Background: a cleaning robot has a touch-sensitive bumper round its nose. The bumper's steel carrier also runs back along both sides, and people will step on those wings. One bracket a side holds the wing up. Distances are from the machine's centre line and from the floor.

- Chassis: a 40 mm square steel tube, its outer face 190 mm out, under a plate whose underside is 282 mm up.
- Carrier: 4 mm plate, its top face 82 mm up. It has two 7.5 mm holes, 250 mm out and 56 mm apart along the machine. It must come off from below.
- A base cover leaves room out to 268 mm.
- Load: 700 N downward at the bumper's outer edge, 306 mm out.
- The bumper's cable comes down here on one side and needs a hold about 180 mm up.
- Wet surroundings; 600 a year, the same for left and right.

A step 306 mm out has to be carried back to a tube at 190 mm and 160 mm higher, which is mostly bending. I use an L of 8 mm S235, 90 mm wide, laser-cut, bent once and welded to tube and plate, then painted with them against the wet.

The leg stands against the tube's outer face with its middle at 194 mm. The moment is 700 N × 112 mm = 78 Nm. At the cable mount's M4 hole the section is 86 × 8²/6 = 917 mm³, which gives 85 MPa against a yield of 235 MPa.

The foot lies on the carrier at 82 mm and ends at 264 mm, inside the cover. Its two M6 threads are tapped straight into the 8 mm plate, so the carrier unscrews from below and no nut has to be held. The holes lie symmetrically about the middle, so turning the bracket round makes it serve the other side.

CAD program (CadQuery, mm):

```python
"""Bumper bracket."""

import cadquery as cq

FLOOR_Z = 290  # top of the chassis plate
BUMPER_Z = 78
BUMPER_T = 4
WING_X, WING_W, WING_Y = 675, 90, 264  # the brackets over the bumper's wings: middle, width and reach
WING_SCREWS = [(WING_X + x, 14 - WING_Y) for x in (-28, 28)]
PLATE_T = 8
RAIL = 40
RAIL_Y = 170
TIE_SCREW = 11
WING_TIE = 170
CHEEK_T = 8
BEND = 10  # inside radius of the bend

UNDER = FLOOR_Z - PLATE_T

y, foot = RAIL_Y + RAIL / 2, BUMPER_Z + BUMPER_T
outer = BEND + CHEEK_T

bracket = (
    cq.Workplane("YZ")
    .workplane(offset=-WING_W / 2)
    .moveTo(y, UNDER)
    .lineTo(y, foot + outer)
    .tangentArcPoint((y + outer, foot), relative=False)
    .lineTo(WING_Y, foot)
    .lineTo(WING_Y, foot + CHEEK_T)
    .lineTo(y + outer, foot + CHEEK_T)
    .tangentArcPoint((y + CHEEK_T, foot + outer), relative=False)
    .lineTo(y + CHEEK_T, UNDER)
    .close()
    .extrude(WING_W)
)

wing_holes = (
    cq.Workplane("XY", origin=(0, 0, foot + CHEEK_T))
    .pushPoints([(x - WING_X, -across) for x, across in WING_SCREWS])
    .circle(6 / 2)
    .extrude(-CHEEK_T)
)
tie_hole = (
    cq.Workplane("XZ", origin=(0, y, WING_TIE + TIE_SCREW))
    .circle(4 / 2)
    .extrude(-CHEEK_T)
)

result = bracket.cut(wing_holes).cut(tie_hole)
```
